This deck carries a garden robot's batteries and electrics on two cross tubes. Coordinates are x to the left and y to the rear, in mm, from the centre line under the drive axle.

- Cross tubes, level on top: M6 bolts at (0, -262.6), (-100, -316) and (±25, 62).
- Battery box, 150 wide, y -190 to -39: M4 at (-40, -160) and (40, -70). A strap goes round box and deck at y -135.
- Wooden stop block: 3.5 mm screws from below at (2, -208) and (-22, -208).
- Stop-button bracket: M4 at (8, -20) and (-28, -20).
- Relay and its cover: M4 at (-45, -219), (5, -283) and (-16, -241).
- Controller stand: M4 at x -122 and -78, y -390 and -230.
- Circuit board: M3, 61 × 53 pattern about (-24, -336).
- Load: 6 kg at y -115, tripled for shocks.
- Outdoors; one a year.

Everything stands on one level, so a flat plate does the job: 3 mm S235, laser cut with all 21 holes, then powder coated. No folds are needed.

The load case is the battery box between the bolts at y -262.6 and 62. Tripled, 6 kg is 177 N and gives 14 N m. Across 150 mm of 3 mm plate that is 63 MPa; at rest the plate sags about 0.6 mm.

The outline goes only where something stands. Under the batteries it is 150 mm wide, the same as the box, so the strap lies tight round both. Ahead of them it shifts to the right for the controller, relay and board, and ends at x 20, leaving the left front open. The tail narrows to 90 mm just behind the rear tube. Corners are rounded to 4 mm.

Holes are plain clearance: 6.6 mm for M6, 4.5 for M4, 3.9 for the wood screws and 3.4 for M3.

CAD program (build123d, mm):

```python
"""Tray."""

import math
from build123d import *

DECK_T = 3
BRACE_BEND = 75
VEE_Y = -246
VEE_ANGLE = 35
ARCH_Y = 62
TRAY = [(-138, -400), (20, -400), (20, -200), (75, -200), (75, -34), (64, -34), (45, 78), (-45, 78), (-64, -34), (-75, -34), (-75, -218), (-138, -218)]
TRAY_VEE_X, TRAY_ARCH_X = (0, -100), 25
BATTERY_Y = -190
FLOOR_SCREWS = [(-40, -160), (40, -70)]
BLOCK_X = -10
BLOCK_D = 35
BLOCK_SCREWS_X = 12
BLOCK_Y = BATTERY_Y - 0.5 - BLOCK_D / 2
RELAY_BOX_X = -20
RELAY_BOX_Y = -251
RELAY_BOX_EARS, RELAY_X, RELAY_LUG = [(25, -32), (-25, 32)], -36, 20
LOGIC_X = -24
LOGIC_Y = -336
LOGIC_HOLES = (61, 53)
STOP_X = -10
STOP_SCREWS = [(STOP_X + s * 18, -20) for s in (-1, 1)]
CONTROL_X = -100
STAND_FEET_Y = (-390, -230)
CUT = Mode.SUBTRACT


def grid(x, y, size):
    return [(x + a * size[0] / 2, y + b * size[1] / 2) for a in (-1, 1) for b in (-1, 1)]


VEE_TRAY_BOLTS = [(0, VEE_Y - BRACE_BEND * (1 / math.cos(math.radians(VEE_ANGLE)) - 1)), (TRAY_VEE_X[1], VEE_Y + TRAY_VEE_X[1] * math.tan(math.radians(VEE_ANGLE)))]
STAND_HOLES = [(CONTROL_X + s * 22, y) for s in (1, -1) for y in STAND_FEET_Y]
TRAY_BOLTS = VEE_TRAY_BOLTS + [(s * TRAY_ARCH_X, ARCH_Y) for s in (1, -1)]
BLOCK_SCREWS = [(BLOCK_X + s * BLOCK_SCREWS_X, BLOCK_Y) for s in (1, -1)]
RELAY_SCREWS = [(RELAY_BOX_X + x, RELAY_BOX_Y + y) for x, y in RELAY_BOX_EARS] + [(RELAY_X + RELAY_LUG, RELAY_BOX_Y + 10)]

with BuildPart() as tray:
    with BuildSketch() as sketch:
        Polygon(*TRAY, align=None)
        fillet(sketch.vertices(), 4)
        for d, holes in ((6.6, TRAY_BOLTS), (4.5, STAND_HOLES + STOP_SCREWS + RELAY_SCREWS + FLOOR_SCREWS), (3.9, BLOCK_SCREWS), (3.4, grid(LOGIC_X, LOGIC_Y, LOGIC_HOLES))):
            with Locations(*holes):
                Circle(d / 2, mode=CUT)
    extrude(amount=DECK_T)

result = tray.part
```
